A laboratory furnace of up to 300 kg rolls on six swivel castors, and this part joins each of the front three to the welded steel frame. Take the castor's pivot as datum: its top plate is 73 mm along the cabinet by 68 mm, with four M6 clearance holes at 58 × 52 mm, reached only from below. Above it, one 35 mm square tube runs along the cabinet from 0 to 35 mm ahead of the datum, and another runs back from there, centred or 20 mm to one side. On an uneven floor two castors may carry everything, 1.5 kN each, and the castor's levelling foot can put that load 44 mm from the pivot in any direction. 120 are needed a year.

The pad has to weld to the frame and take screws from below, so it is a plain plate of S235 with four tapped M6 holes at 58 × 52 mm. Nuts above its front holes would foul a tube.

The foot sets the thickness. Taking only the front tube as support, 1500 N × 44 mm = 66 N m bends the plate at the tube's inner edge. There the section is 75 × 8 mm and clear of the holes: 66,000 / 800 = 82 MPa. At 5 mm it would be 211 MPa, close to yield. Eight millimetres also gives the M6 threads more than their own diameter in depth.

The outline, 75 × 70 mm, is 2 mm larger than the castor's plate each way. It is laser cut with 3 mm corner radii, then drilled and tapped.

CAD program (OpenSCAD, mm):

```openscad
// Castor pad.

$fn = 96;

BOX_R = 3;
PAD_L = 75;
PAD_W = 70;
PAD_T = 8;
PAD_HOLES = [58, 52];

SIDES = [-1, 1];
eps = 0.01;

// The four corners of a hole pattern.
module grid(pitches) {
    for (i = SIDES, j = SIDES)
        translate([i * pitches[0] / 2, j * pitches[1] / 2])
            children();
}

module rounded_rectangle(size, r) {
    offset(r = r)
        square([size[0] - 2 * r, size[1] - 2 * r], center = true);
}

difference() {
    linear_extrude(height = PAD_T)
        rounded_rectangle([PAD_L, PAD_W], BOX_R);

    grid(PAD_HOLES)
        translate([0, 0, -eps])
            cylinder(d = 6, h = PAD_T + 2 * eps);  // M6
}
```
